- Houses the cable connections and the position board at the foot of a welding robot, and keeps dust out.
- Datum: x out from the robot's axis, y sideways, z up from the base's sole.
- Base pad at x 196, 124 wide, up to z 45: three M8 threads at y −40, 0, 40, z 30; 6 mm pins at y ±54, z 25.
- Behind: a drum of radius 186. A column turns above z 362.
- Cables enter from the drum through a 76 mm grommet at y 0, z 97.
- Board 150 × 90, six M3 screws at 70 × 80 spacing.
- Data socket on the −y side: cut-out 35 × 86, four M4 on 32 × 103.
- A second such socket, for motor current, goes in a removable front panel beside an access lid.
- On the back at z 254: the first axis's reference bracket, two M6 at y ±20, 6 mm pins at y ±34.
- Four earth leads end inside.
- 400 a year.

This box is also a datum, because the reference bracket is pinned to it and it is pinned to the base. A folded sheet box would need posts, pads and stiffening added, and its back would move. One A356 sand casting holds them all.

The back is milled flat at x 196. The pin holes for base and bracket are reamed in that same set-up, so the reference doesn't depend on turning the piece over. The box is 300 wide, 270 high and 140 deep, with 6 mm side walls and 1.2° of draft toward the open front. That leaves room for the board behind the lid and the motor socket beside it.

Six posts for the board and four for earth leads end in one plane, 16 mm from the back, so one cutter height faces them all. Six larger posts take the eight lid screws. A 20 mm bridge backs the joint between lid and panel, so a gasket can seal there too. The data socket gets a thickened, milled face on the side. Paint keeps the rest from corroding.

The part in FreeCAD (millimetres):

```python
"""Connection box."""

import math
import FreeCAD as App
import Part
from FreeCAD import Vector

STOCK = 3
PITCH = {3: 0.5, 4: 0.7, 5: 0.8, 6: 1, 8: 1.25, 10: 1.5, 12: 1.75, 16: 2, 20: 2.5}
CLEAR = {3: 3.4, 4: 4.5, 5: 5.5, 6: 6.6, 8: 9, 10: 11, 12: 13.5, 20: 22}
# Each side is (name, plane, features); each feature is one of
#   ("Seat", name, at, d, floor, top)  round face or pocket
#   ("Flat", name, at, size, floor, top)
#   ("Drilled" or "Reamed" or "Tapped", name, at, d, top, depth)
MIDDLE = [(0, 0)]
FLAT_R = 10


def grid(xs, ys):
    return [(x, y) for x in xs for y in ys]


def facing(z_dir, origin=(0, 0, 0)):
    z = Vector(*z_dir)
    x = Vector(0, 1, 0) if abs(z_dir[0]) == 1 else Vector(1, 0, 0)
    return App.Placement(Vector(*origin), App.Rotation(x, z.cross(x), z, "ZXY"))


REAR, FRONT = facing((1, 0, 0)), facing((-1, 0, 0))  # (y, z) and (y, -z)


def tap_drill(d):
    return round(d - PITCH[d] + 0.01, 1)


def drill_depth(d, depth):
    return depth + 2 * PITCH[d]


BOX_X, BOX_Y, BOX_Z, BOX_WALL = (196, 336), (-76, 224), (6, 276), 6
BOX_SCREWS = grid((-40, 0, 40), [30])
BOX_PINS, SMALL_PIN = grid((-54, 54), [25]), (6, 12)
BRACKET_SCREWS = grid((-20, 20), [254])
BRACKET_PINS = grid((-34, 34), [254])
BOX_SPLIT = 124
BRIDGE_W = 20
EARTH_POSTS = [(174, 70), (200, 70), (160, 244), (90, 36)]  # for the leads to socket, stud, lid and column
LID_SCREWS = grid((BOX_Y[0] + 9, BOX_SPLIT - 9), (BOX_Z[0] + 9, BOX_Z[1] - 9))
PANEL_SCREWS = grid((BOX_SPLIT + 9, BOX_Y[1] - 9), (BOX_Z[0] + 9, BOX_Z[1] - 9))
ENTRY_AT = (0, 97)
ENTRY_D = 76
BOARD_AT = (22, 198)
BOARD_X = 212
BOARD_HOLES = grid((-70, 0, 70), (-40, 40))
DATA_SOCKET_AT = (272, 200)
SOCKET_CUT, SOCKET_HOLES = (35, 86), grid((-16, 16), (-51.5, 51.5))  # panel cut-out of a size 16 B bulkhead housing
DATA_PLANE = facing((0, -1, 0), (DATA_SOCKET_AT[0], BOX_Y[0], DATA_SOCKET_AT[1]))
BOX_MIDDLE = (sum(BOX_Y) / 2, sum(BOX_Z) / 2)
BOX_SIZE = (BOX_Y[1] - BOX_Y[0], BOX_Z[1] - BOX_Z[0])
BOARD_POSTS = [(BOARD_AT[0] + y, BOARD_AT[1] + z) for y, z in BOARD_HOLES]
BOX_SIDES = [
    ("rim", REAR, [
        ("Flat", "rim", [BOX_MIDDLE], (BOX_SIZE[0] + 20, BOX_SIZE[1] + 20), BOX_X[1], BOX_X[1] + STOCK),
        ("Seat", "screw faces", BOX_SCREWS + BRACKET_SCREWS, 18, BOX_X[0] + BOX_WALL, BOX_X[0] + BOX_WALL + 2),
        ("Seat", "board and earth posts", BOARD_POSTS + EARTH_POSTS, 18, BOARD_X, BOARD_X + 2),
        ("Tapped", "lid screws", LID_SCREWS + PANEL_SCREWS, 5, BOX_X[1], 11)]),
    ("back", FRONT, [
        ("Flat", "back", [(BOX_MIDDLE[0], -BOX_MIDDLE[1])], (BOX_SIZE[0] + 20, BOX_SIZE[1] + 20), -BOX_X[0], STOCK - BOX_X[0]),
        ("Seat", "cable entry", [(ENTRY_AT[0], -ENTRY_AT[1])], ENTRY_D, -BOX_X[0] - BOX_WALL - 3, -BOX_X[0]),
        ("Drilled", "box screws", [(y, -z) for y, z in BOX_SCREWS], CLEAR[8], -BOX_X[0], BOX_WALL + 1),
        ("Drilled", "bracket screws", [(y, -z) for y, z in BRACKET_SCREWS], CLEAR[6], -BOX_X[0], BOX_WALL + 1),
        ("Reamed", "box and bracket pins", [(y, -z) for y, z in BOX_PINS + BRACKET_PINS], SMALL_PIN[0], -BOX_X[0], BOX_WALL + 3)]),
    ("data socket", DATA_PLANE, [
        ("Flat", "socket face", MIDDLE, (56, 130), 0, STOCK + 2),
        ("Flat", "socket window", MIDDLE, SOCKET_CUT, -12, 0),
        ("Tapped", "socket screws", SOCKET_HOLES, 4, 0, 11)])]
BOX_JIG = [("board", REAR, [("Tapped", "board screws", BOARD_POSTS, 3, BOARD_X, 8), ("Tapped", "earth screws", EARTH_POSTS, 5, BOARD_X, 9)])]


def oblong(size, at=(0, 0), r=0, z=0):
    """A closed rectangular wire at height z, with corner radius r."""
    dx, dy = size[0] / 2 - r, size[1] / 2 - r
    centres = [Vector(at[0] + i * dx, at[1] + j * dy, z) for i, j in ((1, 1), (-1, 1), (-1, -1), (1, -1))]
    if not r:
        return Part.makePolygon(centres + centres[:1])
    arcs = [Part.makeCircle(r, c, Vector(0, 0, 1), 90 * i, 90 * i + 90) for i, c in enumerate(centres)]
    edges = []
    for a, b in zip(arcs, arcs[1:] + arcs[:1]):
        edges += [a, Part.makeLine(a.valueAt(a.LastParameter), b.valueAt(b.FirstParameter))]
    return Part.Wire(edges)


def rounds(d, z0, z1, at, taper):
    inset = (z1 - z0) * math.tan(math.radians(taper))
    return [Part.makeCone(d / 2, d / 2 - inset, z1 - z0, Vector(x, y, z0)) for x, y in at]


def block(size, z0, z1, at=(0, 0), r=0, taper=0):
    base = oblong(size, at, r, z0)
    if not taper:
        return Part.Face(base).extrude(Vector(0, 0, z1 - z0))
    inset = abs(z1 - z0) * math.tan(math.radians(taper))
    end = oblong((size[0] - 2 * inset, size[1] - 2 * inset), at, r - inset, z1)
    return Part.makeLoft([base, end], True, True)


def cutter(kind, *sizes):
    """The room that one machined feature takes."""
    if kind == "Flat":
        size, floor, top = sizes
        return block(size, floor, top + 0.5, r=FLAT_R)
    if kind == "Seat":
        d, floor, top = sizes
        return Part.makeCylinder(d / 2, top + 0.5 - floor, Vector(0, 0, floor))
    d, top, depth = sizes
    r, end = d / 2, top - depth
    if kind == "Drilled":
        core, deep = r, end
    elif kind == "Reamed":
        core, deep = r - 0.1, end - 2
    else:
        core, deep = tap_drill(d) / 2, top - drill_depth(d, depth)
    tip = core * math.tan(math.radians(31))
    room = Part.makeCylinder(r, top + 0.3 - end, Vector(0, 0, end))
    if deep < end:
        room = room.fuse(Part.makeCylinder(core, end - deep, Vector(0, 0, deep)))
    return room.fuse(Part.makeCone(0, core, tip, Vector(0, 0, deep - tip)))


def machine(shape, setups):
    """Cuts the faces, seats and holes of each side."""
    for _, plane, features in setups:
        rooms = []
        for kind, _, places, *sizes in features:
            room = cutter(kind, *sizes)
            for x, y in places:
                place = plane * App.Placement(Vector(x, y, 0), App.Rotation())
                rooms.append(room.transformed(place.toMatrix()))
        shape = shape.cut(rooms).removeSplitter()
    return shape


def connection_box_pattern():
    rim, floor = BOX_X[1] + STOCK, BOX_X[0] + BOX_WALL + 2
    box = block(BOX_SIZE, rim, BOX_X[0] - STOCK, BOX_MIDDLE, 9, 1.2)
    box = box.fuse(block((16, 124), rim, DATA_SOCKET_AT[0] - 26, (BOX_Y[0] + 4, DATA_SOCKET_AT[1]), 4, 1.2)).removeSplitter()
    box = box.cut(block((BOX_SIZE[0] - 2 * BOX_WALL, BOX_SIZE[1] - 2 * BOX_WALL), rim, floor, BOX_MIDDLE, 8, 1.2))
    for (y, wide), z in grid(((BOX_Y[0] + 11, 13), (BOX_SPLIT, 32), (BOX_Y[1] - 11, 13)), (BOX_Z[0] + 11, BOX_Z[1] - 11)):
        foot = (y + (4 if y < 0 else -4 if wide < 20 else 0), z + (4 if z < BOX_MIDDLE[1] else -4))
        boss = Part.makeLoft([oblong((wide, 13), (y, z), 4, rim), oblong((wide + 7, 20), foot, 4, floor - 1)], True)
        box = box.fuse(boss).removeSplitter()
    posts = rounds(13, floor, BOARD_X + 2, BOARD_POSTS, 8) + rounds(16, floor, BOARD_X + 2, EARTH_POSTS, 8)
    box = box.multiFuse(posts).removeSplitter()
    bridge = block((BRIDGE_W, BOX_SIZE[1] - 2 * BOX_WALL), rim, BOX_X[1] - 5, (BOX_SPLIT, BOX_MIDDLE[1]))  # the bridge under the lids' joint
    box = box.fuse(bridge).removeSplitter()
    return box.transformed(REAR.toMatrix())


result = machine(connection_box_pattern(), BOX_SIDES + BOX_JIG)
Part.show(result)
```
